Someone oils a robot track by pressing the knob of a hand pump on its carriage, and this part holds the pump. Measure from the face that looks toward the track's edge; a fixed cover passes 5 mm outside it. Inward of that face, the deck is free for threads only beyond 45 mm, because a bearing seat lies below. The pump's ears take two M6 × 12 screws 116 mm apart, are 6 mm thick and span 132 mm. The pump is 85 mm deep and 52 mm high, and its tank hangs 131 mm below the screws' line. Full, it weighs about 1.4 kg. Allow for a hand pressing down with 150 N on the knob, in the middle of the pump's depth. One per carriage, 60 a year, in oil mist.

An angle is enough: a base on the deck and an upright for the pump. It is 6 mm S235, laser cut and folded once, 140 mm wide, so the pump's ears lie fully on it.

The pump faces inward, over the base. The hand's push then lands about 48 mm from the outer face, inside the 95 mm base, and cannot tip the stand. It bends the upright with 150 × 48 = 7,200 N mm; on a section of 840 mm³ that is 9 MPa.

The M6 threads for the pump are 172 mm up, in a 200 mm upright. The tank's bottom is then 41 mm above the deck and clears the screw heads on the base. Two 6.6 mm holes lie 75 mm in, clear of the bearing seat. They are under the pump, so the stand is screwed down before the pump goes on. Powder coating keeps rust off.

The model, in FreeCAD:

```python
"""Pump stand."""

import math

import FreeCAD as App
import Part
from FreeCAD import Vector

SIDES = (1, -1)
STAND_W, STAND_L, STAND_H, STAND_T = 95, 140, 200, 6
STAND_SCREWS = [(75, -45), (75, 45)]
PUMP_Z = 172
PUMP_PITCH = 116
CLEAR = {4: 4.5, 5: 5.5, 6: 6.6, 8: 9, 10: 11, 12: 13.5, 20: 22}


def through(part, spots, d):
    """Holes along Z through the part."""
    box = part.BoundBox
    holes = [Part.makeCylinder(d / 2, box.ZLength + 2, Vector(x, y, box.ZMin - 1)) for x, y in spots]
    return part.cut(holes)


def folded_section(width, height, t):
    """Sheet on z = 0 from x = 0 to width, with a flange of that height at x = 0; inner radius t."""
    c = 2 * t
    outer_mid = c - 2 * t * math.sqrt(0.5)
    inner_mid = c - t * math.sqrt(0.5)
    outer = Part.Arc(Vector(0, 0, c), Vector(outer_mid, 0, outer_mid), Vector(c, 0, 0))
    inner = Part.Arc(Vector(c, 0, t), Vector(inner_mid, 0, inner_mid), Vector(t, 0, c))
    sheet = Part.makePolygon([Vector(c, 0, 0), Vector(width, 0, 0), Vector(width, 0, t), Vector(c, 0, t)])
    flange = Part.makePolygon([Vector(t, 0, c), Vector(t, 0, height), Vector(0, 0, height), Vector(0, 0, c)])
    return Part.Face(Part.Wire([outer.toShape()] + sheet.Edges + [inner.toShape()] + flange.Edges))


section = folded_section(STAND_W, STAND_H, STAND_T)
section.translate(Vector(0, -STAND_L / 2, 0))
stand = section.extrude(Vector(0, STAND_L, 0))
stand = through(stand, STAND_SCREWS, CLEAR[6])
for s in SIDES:
    start = Vector(-2 * STAND_T, s * PUMP_PITCH / 2, PUMP_Z)
    stand = stand.cut(Part.makeCylinder(3, 4 * STAND_T, start, Vector(1, 0, 0)))

result = stand
Part.show(result)
```
